A pressure housing of about 3 kg hangs beneath two plastic deck halves on an underwater crawler. One bracket at each end holds it and ties the halves together. Heights are from the housing's axis.

- Decks: underside at +12, inner edges 58 either side of the axis. M6 screws come down through them at ±72 and reach 11.4 below that face.
- Housing tube: 110 in diameter; it must slide through lengthwise when the housing is opened.
- End flange: 116 across, with two ears 22 high that reach ±65, flat against one face of the bracket; M3 clearance holes in the ears at (±61, ±7).
- An instrument cover passes below, its top at -65.5.
- The other face carries a sacrificial anode, 26 across, on an M4 screw, in metal contact.
- Fresh and salt water; 80 a year.

The load is small, so the screws set the size. A 12 mm plate of 6061-T6 leaves 3 mm on each side of an M6 thread tapped into its edge, and the whole outline is cut by laser.

The bracket is a U. Its flat top meets both decks at +12, and arms 160 mm across and 32 high carry the M6 threads, 14 deep. The opening has a radius of 56, so the tube passes with 1 mm all round and slides out freely; the flange's screws, not the tube, carry the housing. Below the tube a rim of 6 mm joins the two arms, and its underside at -62 clears the cover by 3.5.

Four M3 threads go right through the plate for the flange. An M4 thread low on one arm holds the anode, 4 mm clear of the drilled M6 hole above it.

CAD program (FreeCAD, mm):

```python
"""Saddle. The housing's axis is z, and y points up from it; FRAME_TOP, UPPER_Z and TUBE_Z are heights above the ground."""

import FreeCAD as App
import Part
from FreeCAD import Vector

SIDES = {"left": 1, "right": -1}  # signs of x
PITCH = {2: 0.4, 3: 0.5, 4: 0.7, 5: 0.8, 6: 1, 8: 1.25, 10: 1.5, 12: 1.5, 16: 1.5}
FRAME_TOP = 300
DECK_T, DECK_CORNER = 20, 6
UPPER_Z = FRAME_TOP - DECK_T
TUBE_Z = 268
JACK_R = 54
EAR_HOLES = [(x, y) for x in (-61, 61) for y in (-7, 7)]
SADDLE_T, SADDLE_X, SADDLE_R, SADDLE_ARM, SADDLE_SCREW_X = 12, 80, 62, 32, 72
SADDLE_ANODE = (-70, -10)  # on the face toward the other saddle
DOWN = Vector(0, 0, -1)


def level(points, z):
    return [Vector(x, y, z) for x, y in points]


def holes(places, diameter, depth, direction=DOWN):
    return [Part.makeCylinder(diameter / 2, depth, place, direction) for place in places]


def drilled_depth(size, depth):
    return depth + 2 * PITCH[size]


def tapped(places, size, depth, direction=DOWN):
    """Blind tapped holes."""
    return (holes(places, size, depth, direction)
            + holes(places, round(size - PITCH[size], 1), drilled_depth(size, depth), direction))


SADDLE_TOP, SADDLE_THREAD, SADDLE_SEAT_R = UPPER_Z - TUBE_Z, 14, JACK_R + 2
SADDLE_SEATS = [Vector(side * SADDLE_SCREW_X, SADDLE_TOP, SADDLE_T / 2) for side in SIDES.values()]

saddle = Part.makeCylinder(SADDLE_R, SADDLE_T)
saddle = saddle.fuse(Part.makeBox(2 * SADDLE_X, SADDLE_ARM, SADDLE_T, Vector(-SADDLE_X, SADDLE_TOP - SADDLE_ARM, 0)))
saddle = saddle.cut(Part.makeBox(2 * SADDLE_X, SADDLE_R, SADDLE_T, Vector(-SADDLE_X, SADDLE_TOP, 0)))
saddle = saddle.removeSplitter().Solids[0]

# upright edges at the underside of the arms
corners = [e for e in saddle.Edges
           if abs(e.CenterOfMass.y - SADDLE_TOP + SADDLE_ARM) < 0.01
           and abs(e.CenterOfMass.z - SADDLE_T / 2) < 0.01]
saddle = saddle.makeFillet(DECK_CORNER, corners)

# seat, open at the top
right, left = Vector(SADDLE_SEAT_R, 0, 0), Vector(-SADDLE_SEAT_R, 0, 0)
arc = Part.Arc(left, Vector(0, -SADDLE_SEAT_R, 0), right).toShape()
sides = Part.makePolygon([right, right + Vector(0, SADDLE_R, 0), left + Vector(0, SADDLE_R, 0), left])
seat = Part.Face(Part.Wire([arc] + sides.Edges)).extrude(Vector(0, 0, SADDLE_T))
saddle = saddle.cut(seat)

for hole in (holes(level(EAR_HOLES, SADDLE_T), 3, SADDLE_T)
             + tapped(SADDLE_SEATS, 6, SADDLE_THREAD, Vector(0, -1, 0))
             + holes(level([SADDLE_ANODE], SADDLE_T), 4, SADDLE_T)):
    saddle = saddle.cut(hole)

result = saddle
Part.show(result)
```
